One slim rod links a pipette's thumb button to its piston and also works the tip ejector. Heights are from the rod's lower end, at rest.

- Lower end: presses on the flat head of a plastic piston.
- Guides: 4.2 to 4.4 mm bores in plastic, from +19 to +28.5 mm and from +79.1 to +81.1 mm.
- Two bought clips, DIN 6799 3.2, 0.6 mm thick, hold a spring and its collars between them. Their facing sides are at +55.5 and +78.5 mm, and the spring pushes them apart with 4.5 N. After 4 mm of stroke the lower collar lands on a stop and leaves its clip; the upper clip alone then takes the spring, up to 6.2 N.
- Button: seats at +110.5 mm. Its M3 x 0.5 hole is 10.5 mm long and open at the top.
- Stroke: up to 14.5 mm, hundreds of times a shift; after 6 mm the lower clip drives the ejector.
- A fumble can put 70 N on the button.
- Whole pipette steamed at 121 °C.
- Quantity: 20,000 a year.

Bright bar of 4 mm runs in the guides as it comes, with at least 0.1 mm of air a side, and suits the clips. So only the ends and grooves need turning. Stainless 303 cuts freely and stands the steam.

The clip grooves are 3.2 mm in diameter and 0.65 mm wide. Their outer walls, at 54.9 and 79.1 mm, carry the clips during the dose: the spring presses each outward, which takes up the 0.05 mm of slack. The grooves are also the thinnest section under the thumb's push, and 70 N / 8.0 mm² is only 9 MPa.

At 110.5 mm the rod steps down to the M3 thread, and the step takes the button's push, so the thread does not. A relief 2.3 mm in diameter and 1.2 mm wide lets the thread run out before the step; without it the button would not seat flat. Both ends have a 0.4 mm chamfer, which leads them into guide and button.

The model, in OpenSCAD:

```openscad
// Stroke rod.

$fn = 96;

STROKE = 4;
Z_ROD = 118.5;
Z_STOP = 170;
Z_BOSS = 229;
CLIP_T = 0.6;
CAGE = 23;
Z_COLLAR = Z_STOP + STROKE;
Z_TOP_STOP = Z_COLLAR + CAGE + CLIP_T;
ROD_D = 4;
ROD_THREAD = 3;
ROD_THREAD_L = 8;
GROOVE_D = 3.2;
GROOVE_W = 0.65;
RELIEF_D = 2.3;
RELIEF_W = 1.2;
CHAMFER = 0.4;

GROOVES = [Z_COLLAR - CLIP_T - Z_ROD, Z_TOP_STOP - GROOVE_W - Z_ROD];  // lower walls, for E-clips DIN 6799 3.2
ROD_SHOULDER = Z_BOSS - Z_ROD;
ROD_L = ROD_SHOULDER + ROD_THREAD_L;

module rod() {
    // half section (radius, height)
    rotate_extrude()
        polygon([
            [0, 0],
            [ROD_D / 2 - CHAMFER, 0],
            [ROD_D / 2, CHAMFER],
            for (z = GROOVES)
                each [
                    [ROD_D / 2, z],
                    [GROOVE_D / 2, z],
                    [GROOVE_D / 2, z + GROOVE_W],
                    [ROD_D / 2, z + GROOVE_W]
                ],
            [ROD_D / 2, ROD_SHOULDER],
            [RELIEF_D / 2, ROD_SHOULDER],
            [RELIEF_D / 2, ROD_SHOULDER + RELIEF_W],
            [ROD_THREAD / 2, ROD_SHOULDER + RELIEF_W],
            [ROD_THREAD / 2, ROD_L - CHAMFER],
            [ROD_THREAD / 2 - CHAMFER, ROD_L],
            [0, ROD_L]
        ]);
}

rod();
```
